A cart's idle bogie rocks about a lengthwise pivot to follow uneven rails, and something must end that motion at 0.25 degrees each way. The stopping piece sits under a flat seat on the frame, its middle 685 mm out from the pivot, and meets the flat top of the bogie. The seat has an M12 thread over that middle. Seat and bogie top are 25 mm apart when level, give or take 5 mm from welding, so the free gap has to be set at assembly. A 75 mm square shim pack centred at 610 mm is the nearest neighbour. In the worst case the whole axle load of 120 kN stands on one wheel, 736 mm out, which puts 129 kN on the stop. The need is 80 a year.

Rocking of 0.25 degrees is 3.1 mm at the block's outer edge, 710 mm from the pivot. I make the block 15 mm thick, so 25 − 15 − 3.1 = 6.9 mm is left above it for shims. With 5 mm of welding error either way, the shims still range from 1.9 to 11.9 mm, and one block suits every cart.

It is 50 mm square, which keeps it 12 mm clear of the neighbouring shims. About 1,800 mm² of face remains round the screw hole, so 129 kN would press it with 72 MPa if it bore flat. But the bogie comes up tilted by 0.25 degrees and meets the outer edge first, with the inner edge still 0.2 mm open. At the 235 MPa where S235 yields, the load needs 550 mm², a strip some 12 mm wide, so the worst case crushes the edge by about 0.05 mm. That adds less than 0.01 degrees of rocking, and the block still holds.

One M12 countersunk screw holds it. The countersink lets the head lie 0.5 mm below the face, so the bogie never strikes the screw. The block is laser-cut, drilled, tumbled and zinc plated, because paint would spoil the set gap.

The model, in CadQuery:

```python
"""Rocker stop, drawn upside down: z = 0 lies against the shims under the seat, and the countersunk face at z = 15 meets the bogie."""

import cadquery as cq

SUNK_D = 26.9  # ISO 10642 M12
STOP_W = 50
STOP_T = 15
STOP_SINK = 0.5  # the screw's head lies below the stop's face
CLEAR = {3: 3.4, 5: 5.5, 6: 6.6, 8: 9, 10: 11, 12: 13.5, 16: 17.5, 20: 22, 24: 26}

stop = (
    cq.Workplane("XY")
    .rect(STOP_W, STOP_W)
    .extrude(STOP_T)
    .edges("|Z")
    .fillet(10)
    .faces(">Z")
    .workplane(origin=(0, 0, STOP_T))
    .cskHole(CLEAR[12], SUNK_D + 2 * STOP_SINK, 90)
)

result = stop
```
